A reception robot wears a happi coat that is open down the front, and only the sash keeps it shut. Shop staff put it on, without tools and without tying anything.

Datum: the waist's axis. Over the coat the waist is round, with a radius of 82 mm, and it is straight for 35 mm of height. A ready-made knot and two hanging ends are sewn to the front of the sash, so the front must stay free of any closure. The robot turns and gestures all day, but the sash turns with the torso and carries no load beyond the coat's weight. It should come off for washing. We need 30 a year.

The front belongs to the knot, so the sash opens at the back. It is a woven band, 28 mm high to stay on the straight part of the waist, 1.5 mm thick and 575 mm long. That is one turn and a lap of 36 degrees.

The lap is closed with hook-and-loop tape, 25 mm wide, sewn to the two ends. Staff wind the band on from the front and press it shut, and small differences in the coat's thickness are taken up there. Buckles or hooks would fix the length and press into the coat.

Where the outer end climbs over the inner one, the band steps out by 3.5 mm, its own thickness and that of the closed tape. The band is cut to length, which suits a small batch, and its two ends are overcast, or they would fray in the wash.

The model, in build123d:

```python
"""Sash. It goes once round the waist from the back, and on over its own beginning.
The origin is the sash's own middle, at its lower edge. It lies 1 mm in front (-Y) of the waist's axis, as the coat is thicker there."""

import math
from build123d import *

WAIST_R = 80
CLOTH, BAND = 1, 1.5
SASH_H = 28
SASH_R = WAIST_R + 2 * CLOTH
SASH_LAP, SASH_RAMP, SASH_RAMP_R, FASTENER = 36, 20, 12, (30, 25, 2)  # degrees of the lap and of the ramp up to it, and the ramp's radius; the tape's degrees, width and thickness
SASH_LAP_R = SASH_R + BAND + FASTENER[2]


def round_drum(angle, radius, across=0):
    """A point of the plan, at an angle from straight ahead."""
    return tuple((Rot(0, 0, angle) * Pos(across, -radius)).position)[:2]


def sash_ramp():
    """The straights before and after the ramp's bend, which take the band from its own radius out to that of the lap."""
    turn, tangent = math.radians(SASH_RAMP), SASH_RAMP_R * math.tan(math.radians(SASH_RAMP / 2))
    return [(SASH_LAP_R - SASH_R * math.cos(turn)) / math.sin(turn) - tangent, (SASH_R - SASH_LAP_R * math.cos(turn)) / math.sin(turn) - tangent]


SASH_START = 180 - SASH_LAP / 2  # degrees round the waist, from straight ahead

def spot(angle, radius, along=0):
    return round_drum(SASH_START + angle, radius, along)

def edge(out):
    (before, after), leaves = sash_ramp(), 360 - SASH_RAMP
    with BuildLine() as line:
        ThreePointArc(*[spot(leaves * k / 2, SASH_R + out) for k in range(3)])
        Line(spot(leaves, SASH_R + out), spot(leaves, SASH_R + out, before))
        RadiusArc(spot(leaves, SASH_R + out, before), spot(0, SASH_LAP_R + out, -after), -SASH_RAMP_R - out)
        Line(spot(0, SASH_LAP_R + out, -after), spot(0, SASH_LAP_R + out))
        ThreePointArc(*[spot(SASH_LAP * k / 2, SASH_LAP_R + out) for k in range(3)])
    return line.line

with BuildPart() as sash:
    with BuildSketch():
        with BuildLine():
            add([edge(0), edge(BAND)])
            for angle, radius in ((0, SASH_R), (SASH_LAP, SASH_LAP_R)):
                Line(spot(angle, radius), spot(angle, radius + BAND))
        make_face()
    extrude(amount=SASH_H)

result = sash.part
```
